A cable chain feeds a moving bridge and lies down along the rim of a water bath as the bridge travels. It needs a guide, or it will wander into the bath or under the bridge.

Distances along the rim are from the mouth of a hose duct, across it from the chain's centreline.
- The chain is 25 mm wide and 35 high. It lies on the rim up to 1,515 mm from the duct.
- The bath's edge is 16 mm to one side. On the other side the bridge's foot passes 18 mm away, 28 mm above the rim.
- M5 screws through the rim: 10, 775 and 1,555 mm from the duct. The first two also hold the chain's fixed half.

Loads are only the chain's weight and its rubbing. Water and activator drip on it. Quantity: 20 a year.

Only a few millimetres are free on each side, so the guide has to be thin. I fold a channel from 1.2 mm stainless 304. Inside it is 27 mm wide, which gives the chain 1 mm of play each way. Outside it is 29.4 mm, so it stays 1.3 mm back from the bath's edge. Even pushed over, the chain keeps 4.5 mm from the bridge's foot.

The walls are 12 mm high. That catches the chain as it lays itself down and stays well under the foot at 28 mm.

The length is 1,568 mm. It starts 2 mm from the duct and runs 55 mm past the last point where the chain touches down. Three 5.5 mm holes in the floor take the screws. The ends are open, so drips can run out. With the bridge run up toward the duct, dirt can be wiped out at the far end. Under the chain's fixed half it stays until the chain is unscrewed.

The model, in OpenSCAD:

```openscad
// Chain trough. Its own x starts at the end far from the duct and runs toward the duct; the constants' x is the machine's, with the duct's mouth at CHAIN_X1.

$fn = 96;
eps = 0.01;

CLEAR_M5 = 5.5;
PANEL_T = 1.2;
CHAIN_W = 25;
CHAIN_X0 = 0;
CHAIN_X1 = 810;
CHAIN_TROUGH_X = -760;
CHAIN_TROUGH_H = 12;  // the trough keeps the chain off the bath and 4.5 from the bridge's foot
CHAIN_SCREW_X = [CHAIN_TROUGH_X + 15, CHAIN_X0 + 35, CHAIN_X1 - 10];

// A rectangle from y = bottom to y = top, its lower corners rounded.
module round_bottom(width, bottom, top, r) {
    hull() {
        for (side = [-1, 1])
            translate([side * (width / 2 - r), bottom + r])
                circle(r);
        translate([-width / 2, bottom + r])
            square([width, top - bottom - r]);
    }
}

// Section of a sheet folded to a U, outside sizes.
module channel(width, height, t) {
    difference() {
        round_bottom(width, 0, height, 2 * t);
        round_bottom(width - 2 * t, t, height + eps, t);
    }
}

module drilled(d, points, depth) {
    for (p = points)
        translate([p[0], p[1], p[2] - eps])
            cylinder(d = d, h = depth + 2 * eps);
}

difference() {
    rotate([90, 0, 90])
        linear_extrude(CHAIN_X1 - CHAIN_TROUGH_X - 2)
            channel(CHAIN_W + 2 + 2 * PANEL_T, CHAIN_TROUGH_H, PANEL_T);
    drilled(CLEAR_M5, [for (x = CHAIN_SCREW_X) [x - CHAIN_TROUGH_X, 0, 0]], PANEL_T);
}
```
